A robot sets down or picks up paper cups at two places in a kiosk: under a cup dispenser and on a lift. Each place needs a holder that brings the cup to a repeatable centre. Heights are from the mounting surface.

- The cup's foot is 53 mm across, with a 4 mm recess beneath; its rim is 80 mm across, 115 mm up.
- Catch a cup that arrives up to 12 mm off centre.
- One M4 thread is available, on the centre.
- The lift's platform has two 6 mm drain holes, 18 mm either side of centre. The surface under the dispenser has none.
- A sensor looks across at 60 mm; the robot's fingers work from 65 mm up.
- On the lift, the holder must pass an opening 116 mm square.
- Hot drinks spill into it, and it is washed daily.
- 300 a year.

A cone centres a cup with no moving parts, and a round shape suits spinning. I form the nest from 1 mm 304, which stands hot drinks and washing and needs only a simple former at this volume.

The outside grows from 60 mm at the floor to 84 mm at the rim. Inside, the mouth is about 82 mm, so a 53 mm foot may arrive 14 mm off centre. The 3 mm inside bend leaves a flat about 54 mm across, where the foot settles with roughly 0.6 mm of play a side.

At 36 mm the rim stays well under the sensor's line and the fingers. A 4.5 mm centre hole takes the M4 screw, whose low head fits in the recess under the cup. Two 6 mm holes line up with the platform's drains. They are drilled in a jig after spinning. Under the dispenser the surface below shuts them, so the nest there must be wiped dry after washing.

Square cut edges on a 1 mm rim can cut the hand that washes the nest. Both are broken by 0.3 mm after trimming, which leaves a 0.4 mm flat between them, and the holes are deburred.

The part in FreeCAD (millimetres):

```python
"""Cup nest."""

import math

import FreeCAD as App
import Part
from FreeCAD import Vector

CLEAR = {3: 3.4, 4: 4.5, 5: 5.5, 6: 6.6}
NEST_FOOT = 60
NEST_RIM = 84
NEST_H = 36
NEST_DRAIN_D = 6
NEST_DRAINS = ((0, -18), (0, 18))
SPUN_BEND = 3
EDGE_BREAK = 0.3


def spun(points, t, radius):
    """A spun cup: points run along its outside, from the middle to the rim."""
    start, corner, rim = [Vector(x, 0, z) for x, z in points]
    turn = math.atan2(rim.z - corner.z, rim.x - corner.x)
    outer = radius + t
    centre = corner + Vector(-outer * math.tan(turn / 2), 0, outer)

    def on_bend(r, angle):
        return centre + Vector(r * math.sin(angle), 0, -r * math.cos(angle))

    outside = [on_bend(outer, a) for a in (0, turn / 2, turn)]
    inside = [on_bend(radius, a) for a in (turn, turn / 2, 0)]
    rim_inside = rim + Vector(-t * math.sin(turn), 0, t * math.cos(turn))
    start_inside = start + Vector(0, 0, t)
    profile = [
        Part.LineSegment(start, outside[0]),
        Part.Arc(*outside),
        Part.LineSegment(outside[2], rim),
        Part.LineSegment(rim, rim_inside),
        Part.LineSegment(rim_inside, inside[0]),
        Part.Arc(*inside),
        Part.LineSegment(inside[2], start_inside),
        Part.LineSegment(start_inside, start),
    ]
    wire = Part.Wire([curve.toShape() for curve in profile])
    return Part.Face(wire).revolve(Vector(0, 0, 0), Vector(0, 0, 1), 360)


SPUN_T = 1
NEST_LINE = [(CLEAR[4] / 2, 0), (NEST_FOOT / 2, 0), (NEST_RIM / 2, NEST_H)]


def make_cup_nest():
    part = spun(NEST_LINE, SPUN_T, SPUN_BEND)
    for x, y in NEST_DRAINS:
        part = part.cut(Part.makeCylinder(NEST_DRAIN_D / 2, SPUN_T, Vector(x, y, 0)))
    # both edges of the rim, for the hand that washes it
    rim = [e for e in part.Edges
           if isinstance(e.Curve, Part.Circle) and e.Curve.Center.z > NEST_H - SPUN_T]
    return part.makeChamfer(EDGE_BREAK, rim)


result = make_cup_nest()
Part.show(result)
```
